One valve in a soft-serve machine draws two flavours at once, and must keep them apart while shut. 200 a year, washed by hand every day.

The valve slides in a vertical 22 mm acrylic bore, 136 mm long. Heights are from its bottom:
- Two 10 mm ports enter 40 degrees to either side of straight back, and open between 12.3 and 23.8 mm.
- The stroke is 25 mm, at up to 200 N.
- The seal is a bought silicone H: two rings 18 x 2 mm, 25 mm apart, joined by two opposite 2 mm bars. One 18 x 2 mm O-ring is added above.
- The yoke is 9.5 mm deep, with a front-to-back slot: 24 x 6.4 mm for a head, over 5.6 mm lips with a 13.5 mm gap. The head's top is at 165 mm when shut.
- A plate lies across the bottom of the bore and must not be struck.

Both ports open into one bore, so a ring below them isn't enough: a bar must stand on the wall between them, and the piston may not turn. It is turned from acetal to 21.85 mm; then two grooves and two flats are milled.

The H-seal's rings sit 5 and 30 mm above the nose. Shut, with the nose 0.5 mm above the bottom plate, they lie below and above the ports. The bar grooves, 2.4 mm wide, face front and back. The rear bar, 2 mm wide, stands on the 5 mm of wall between the ports.

In place of a round neck, two flats 12.5 mm apart run in the yoke's 13.5 mm slot. Over 9.5 mm of depth they allow about 6 degrees of turn, or 1.2 mm at the bore, and the bar stays on that wall. The flats run out into a 2 mm groove under the head.

CAD program (build123d, mm):

```python
"""Twist piston, built up from its nose, its back toward +y. Shut, the nose stands 0.5 mm above the bottom of the bore.
Two ports open into that bore. The H-seal's rear bar stands on the wall between them, its front bar shuts the way round the front, and two flats in the yoke's slot keep both there."""

import math
from build123d import *

X = Vector(1, 0, 0)
Y = Vector(0, 1, 0)
CUT = Mode.SUBTRACT
HEAD_SPAN = (780, 916)
PISTON_D = 22
PISTON_SPAN = (HEAD_SPAN[0] + 0.5, 945)
PISTON_RINGS = (5, 55)
PISTON_HEAD = 6
PISTON_NECK = (12, 7)
TWIST_RINGS = (PISTON_RINGS[0], 30)
BAR_GROOVE = 2.4
TWIST_FLATS, FLAT_CORNER, FLAT_RELIEF = 12.5, 1.8, 2  # its flats run out into a groove under the head


def span(middle, size):
    return middle - size / 2, middle + size / 2


def plane(way, at):
    """The sketch plane square to an axis. Its coordinates are y, z for X; x, z for Y; x, y for Z."""
    return Plane.YZ.offset(at) if way == X else Plane.XZ.offset(-at) if way == Y else Plane.XY.offset(at)


def outline(points, radii=0):
    """A polygon with rounded corners."""
    points = [Vector(p) for p in points]
    radii = radii if isinstance(radii, (list, tuple)) else [radii] * len(points)
    edges, ends = [], []
    for k, (p, r) in enumerate(zip(points, radii)):
        a, b = (points[k - 1] - p).normalized(), (points[(k + 1) % len(points)] - p).normalized()
        half = math.radians(a.get_angle(b)) / 2
        run = r / math.tan(half) if r else 0
        ends.append((p + a * run, p + b * run))
        if r:
            edges.append(Edge.make_three_point_arc(p + a * run, p + (a + b).normalized() * (r / math.sin(half) - r), p + b * run))
    edges += [Edge.make_line(ends[k - 1][1], e[0]) for k, e in enumerate(ends) if (ends[k - 1][1] - e[0]).length > 1e-6]
    face = Face(Wire(edges))
    return face if face.normal_at().Z > 0 else -face


def oblong(u, v, radii=0):
    return outline([(u[0], v[0]), (u[1], v[0]), (u[1], v[1]), (u[0], v[1])], radii)


def prism(way, face, between, mode=Mode.ADD):
    """Extrudes a flat shape along an axis, between two levels."""
    with BuildSketch(plane(way, between[0])) as sketch:
        add(face)
    extrude(sketch.sketch, amount=between[1] - between[0], dir=way, mode=mode)


def block(x, y, z, mode=Mode.ADD):
    with Locations((sum(x) / 2, sum(y) / 2, sum(z) / 2)):
        Box(abs(x[1] - x[0]), abs(y[1] - y[0]), abs(z[1] - z[0]), mode=mode)


def turned(profile, mode=Mode.ADD):
    """Revolves a profile of (diameter, z) about z."""
    with BuildSketch(Plane.XZ) as sketch:
        add(outline([(d / 2, z) for d, z in profile]))
    revolve(sketch.sketch, axis=Axis.Z, mode=mode)


SIDES = (-1, 1)

d, root, long, (neck, neck_long) = PISTON_D - 0.15, PISTON_D - 3.3, PISTON_SPAN[1] - PISTON_SPAN[0], PISTON_NECK
head = long - PISTON_HEAD
grooves = [(root, *span(z, 2.6)) for z in (*TWIST_RINGS, PISTON_RINGS[1])] + [(neck, head - FLAT_RELIEF, head)]
with BuildPart() as part:
    turned([(0, 0), (d - 1, 0), (d, 0.5), *[p for floor, low, high in grooves for p in ((d, low), (floor, low), (floor, high), (d, high))], (d, long - 1), (d - 2, long), (0, long)])
    for side in SIDES:
        block(span(0, BAR_GROOVE), (side * root / 2, side * d), TWIST_RINGS, CUT)
        prism(Y, oblong(sorted((side * TWIST_FLATS / 2, side * d)), (head - neck_long, head), FLAT_CORNER), (-d, d), CUT)

result = part.part
```
